- Job: lies on the earthed heat sink of a 380 V drive, and keeps the soldered leads under the power board from touching it. The board carries 540 V, and its underside is 12 mm above the metal.
- Datum: the drive's lower front edge; y runs back, z up.
- Board: y = 19 to 175, z = 8 to 238.
- Power module, which must touch the metal: centre (89.7, 108), 42.5 x 56.7, with screw ears 63 x 14.
- Spacers, 6.4 across corners: (98.7, 24) and (98.7, 178), and rows along y = 26.7 and y = 167.
- Earth lug: screw at (53.7, 50), tail 11 mm up.
- Lead grommet: 16.5 across, at (157, 150). The braking resistor's leads, sleeved for 1 kV, run from it under the board and out past the board's rear edge.
- Fixing: glued to the heat sink, before the spacers and the module go on.
- Warm, dry cabinet air.
- One a drive, 10,000 a year.

Only a thin, flat insulator is needed, so this is 0.5 mm flame-retardant polycarbonate, cut in one stroke on a steel-rule die.

The sheet is 130 x 230 mm. It covers the board's full height but stops 5 mm short of the centre lines of the two outer rows of spacers. Those rows then need no holes; the strips beyond the sheet rely on the air gap, and the resistor's leads, which cross the rear strip, on their 1 kV sleeves.

Inside, a window of 66 x 58.7 mm clears the module and its ears by 1 mm or more, because a module with its edge on the sheet wouldn't touch the heat sink. The glue keeps that gap: a loose sheet could slide 1.8 mm on the middle spacers, and so under the module. Two 10 mm holes clear the middle spacers.

The earth lug has an opening of 18 x 26 mm, so it too lies on bare metal. The same size of opening at the lead grommet runs out through the rear edge as a notch.

CAD program (FreeCAD, mm):

```python
"""Insulating sheet. Between the heat sink and the power board's leads.

Drawn flat: x here is the drive's y, y here is the drive's z, and the thickness rises from the heat sink at z = 0.
"""

import FreeCAD as App
import Part
from FreeCAD import Vector

FIN_PITCH = 9
FIRST_FIN = 22.2
RESISTOR_AT = (157, 110)
RESISTOR_LEADS_AT = (RESISTOR_AT[0], RESISTOR_AT[1] + 40)  # its body covers the hole that takes its leads into the case
DRIVE_EARTH = (FIRST_FIN + 3.5 * FIN_PITCH, 50)
FOIL_T = 0.5
POWER_BOARD = (19, 8, 175, 238)
SHARED_POSTS = [(FIRST_FIN + gap * FIN_PITCH, z) for gap in (0.5, 8.5) for z in (24, 178)]
OUTER_POSTS = [(SHARED_POSTS[0][0], 232), (167, 232), (167, 100), (167, 14)]
MODULE = (42.5, 56.7)
MODULE_AT = (FIRST_FIN + 7.5 * FIN_PITCH, 108)
MODULE_PITCH = 53


def pad(w, h, r, at):
    """A rectangle with round corners, as thick as the foil."""
    box = Part.makeBox(w, h, FOIL_T, Vector(at[0] - w / 2, at[1] - h / 2, 0))
    return box.makeFillet(r, [e for e in box.Edges if e.BoundBox.ZLength > FOIL_T / 2])


def span(x0, y0, x1, y1, r):
    """A rectangle between two corners."""
    return pad(x1 - x0, y1 - y0, r, ((x0 + x1) / 2, (y0 + y1) / 2))


sheet = span(SHARED_POSTS[0][0] + 5, POWER_BOARD[1], OUTER_POSTS[1][0] - 5, POWER_BOARD[3], 2)
cuts = [pad(MODULE_PITCH + 13, MODULE[1] + 2, 2, MODULE_AT)]
cuts += [Part.makeCylinder(5, FOIL_T, Vector(x, y, 0)) for x, y in SHARED_POSTS[2:]]
cuts += [pad(18, 26, 2, at) for at in (DRIVE_EARTH, RESISTOR_LEADS_AT)]

result = sheet.cut(cuts)
Part.show(result)
```
